Join a robot's forearm to the small output of its roll reducer. The output is 54 mm across, stands 4 mm out of the reducer's housing and has eight M4 threads on a 40 mm circle. The forearm has a recess of 76 mm H7, 12 mm deep, with eight M4 threads on a 65 mm circle; a 50 mm hole in its floor lets a driver through from the front. A cable pipe with a neck of 16.05 mm must be held on the axis and turn with the forearm. The joint passes 34 N m of torque and up to 90 N m of bending in hard braking. Oil mist may reach it. Production is 1,500 a year.

Two screw circles of different size need a ring between them, and the order of assembly decides which way the screws point. The flange first goes on the forearm, its eight M4 heads sunk 5.5 mm into the reducer's side. Then eight more screws come through the forearm's 50 mm hole into the output.

A 54 mm recess 3 mm deep centres it on the output, which leaves 1 mm to the reducer's housing. The outside, 75.96 mm, centres the forearm. Behind the recess the web is 8 mm thick.

It is turned from C45, since only 5.5 mm of metal is left under the sunk heads. Bending of 90 N m pulls the worst output screw with 4 x 90 / (8 x 0.040) = 1,125 N, well within an M4 of class 12.9. The 16 mm bore holds the pipe by a press fit.

The model, in CadQuery:

```python
"""Roll flange."""

import cadquery as cq

LEAD_IN = 0.5
PLAY = 0.04  # off a pilot's diameter
CLEARANCE = {3: 3.4, 4: 4.5, 5: 5.5, 6: 6.6, 8: 9, 10: 11}
COUNTERBORE = {3: 6, 4: 7.5, 5: 9.5}

REDUCER = {"J4": {"out_d": 54, "out_pcd": 40, "out_count": 8}}
PILOT = 3
PIPE = {"J4": 17}  # diameters of the cable pipes
PIPE_STEP = 1

ROLL_WEB = 8
ROLL_FLANGE = 76

result = (
    cq.Workplane("XY", origin=(0, 0, -PILOT))
    .circle((ROLL_FLANGE - PLAY) / 2)
    .circle((PIPE["J4"] - PIPE_STEP) / 2)
    .extrude(PILOT + ROLL_WEB)
    .cut(cq.Workplane("XY").circle(REDUCER["J4"]["out_d"] / 2).extrude(-PILOT))
)

# every outer corner chamfered, the inner corner of the recess left sharp
result = (
    result.edges("%CIRCLE")
    .filter(lambda e: abs(e.Center().z) > 0.01 or e.radius() < REDUCER["J4"]["out_d"] / 2 - 0.01)
    .chamfer(LEAD_IN)
)

# output
result = (
    result.faces("<Z")
    .workplane(origin=(0, 0, 0))
    .polarArray(REDUCER["J4"]["out_pcd"] / 2, 0, 360, REDUCER["J4"]["out_count"])
    .hole(CLEARANCE[4])
)

# forearm, with heads
result = (
    result.faces("<Z")
    .workplane(origin=(0, 0, 0))
    .polarArray(65 / 2, 22.5, 360, 8)
    .cboreHole(CLEARANCE[4], COUNTERBORE[4], 5.5)
)
```
